A driverless pallet truck needs a wall between its battery bay and its mast, 60 a year. Heights are from the floor. The wall stands on a cross beam at 90 mm, against a second beam that reaches up to 160, and fits between side plates 994 mm apart. A 15 mm deck meets its front with its top at 375. A frame plate round the mast meets its back from 910 to 925, where the body ends. The deck may push up on it with the drive wheel's whole 12 kN. A 15 mm hose must pass at the middle and a sensor lead 190 mm to the right, both at 215. The battery's top is at 804, and its gas must escape above it toward the mast.

Everything that meets this wall is flat and square to it, so it is one laser-cut plate of S355, 994 x 835 x 8 mm, welded along its edges and to the deck. At the two cable holes, the full 12 kN over 914 x 8 mm is only 1.6 MPa.

Two 40 mm holes at 215 mm take the hose and the lead, with room for rubber grommets.

Twelve slots of 120 x 12 mm lie in two rows at 865 and 895 mm. The lower row starts 55 mm above the battery, where gas gathers, and the upper one ends 9 mm under the frame plate. Together they open 169 cm². The laser cuts them in the same run as the outline.

The model, in CadQuery:

```python
"""Bulkhead, drawn lying on its back: y is the height above the floor, x runs from the middle to the right as seen from the battery, and z from the mast's side to the battery's."""

import cadquery as cq

TRUNK_HOLE = 40
LEG_TOP = 90
SKIRT_HALF = 505
SKIRT_T = 8
INSIDE = SKIRT_HALF - SKIRT_T
BULKHEAD_T = 8
CHEEK_TOP = 925
BULKHEAD_WIRES = [(0, 215), (190, 215)]
VENT, VENTS = (120, 12), [(160 * k - 400, z) for k in range(6) for z in (865, 895)]  # the battery's gas leaves here

result = (
    cq.Workplane("XY")
    .center(0, (LEG_TOP + CHEEK_TOP) / 2)
    .rect(2 * INSIDE, CHEEK_TOP - LEG_TOP)
    .extrude(BULKHEAD_T)
    .cut(cq.Workplane("XY").pushPoints(BULKHEAD_WIRES).circle(TRUNK_HOLE / 2).extrude(BULKHEAD_T))
    .cut(cq.Workplane("XY").pushPoints(VENTS).slot2D(*VENT).extrude(BULKHEAD_T))
)
```
